The grip of a filament extruder is set with this screw, which crosses the gearbox from left to right. A spring, 7 mm outside and 4.2 inside, pushes its head outward with up to 147 N; measured along the screw from the spring's outer end, there follow a post with a 3.9 mm hole from 10.9 to 14.1 mm, and at 28.3 mm the face of an M3 nut, 2.4 mm high, in a lever with a 4.3 mm hole. The user turns it with a common key, the head must stay within the 3.5 mm left to the housing's side even two turns out, and half a turn in from the normal setting it must come to a firm stop. Yearly need: 100,000.

A shoulder makes the stop. The shank is 28.05 mm long, 0.25 mm short of the nut, which is half a turn of M3. It is 3.7 mm thick, so it slides in the post's hole, keeps the spring in line and can't enter the nut.

An undercut of 2.4 mm behind the shoulder lets the thread run out and the nut seat flat. It is the weakest place, and 147 N gives it only 33 MPa. The thread ends 5 mm past the shoulder.

The head is 2 mm high. Two turns out move it by 1 mm, so it stays inside the side face with 0.5 mm left. A 2.5 mm hexagon socket goes 1.5 mm deep. At 5.5 mm across, the head catches only the inner 0.65 mm of the spring's wire, so the spring needs a flat ground end.

I have it cold headed from 304 stainless wire of the shank's size. An M3 thread is rolled on a blank of about 2.6 mm, which is only half the wire's section, and extruding the end that far would leave a sloping shoulder that could wedge in the nut. So the end is turned to the blank's size, with a square shoulder and the undercut, and then the thread is rolled.

CAD program (CadQuery, mm):

```python
"""Tension screw."""

import math

import cadquery as cq

M3 = 3
M3_PITCH = 0.5
HEAD_D = 5.5
SOCKET = 2.5
SOCKET_DEPTH = 1.5
SCREW_EDGE = 0.3
NUT_X = 10.8
TENSION_X = -17.5
TENSION_HEAD_H = 2
SHANK_D, TENSION_THREAD, UNDERCUT_D, UNDERCUT_W = 3.7, 5, 2.4, 0.7
TURNS_IN = 0.5  # then the shank's shoulder seats on the nut, and the lever keeps its whole stroke
SHANK = NUT_X - TURNS_IN * M3_PITCH - TENSION_X


def screw(head_h, *steps):
    """A socket head on a shank of (diameter, length) steps."""
    body = cq.Workplane("XY").circle(HEAD_D / 2).extrude(head_h)
    for diameter, length in steps:
        body = body.faces("<Z").workplane().circle(diameter / 2).extrude(length)
    body = body.faces("<Z or >Z").edges().chamfer(SCREW_EDGE)
    socket = (
        cq.Workplane("XY", origin=(0, 0, head_h))
        .polygon(6, SOCKET / math.cos(math.pi / 6))
        .extrude(-SOCKET_DEPTH)
    )
    return body.cut(socket)


result = screw(TENSION_HEAD_H, (SHANK_D, SHANK), (UNDERCUT_D, UNDERCUT_W), (M3, TENSION_THREAD - UNDERCUT_W))
```
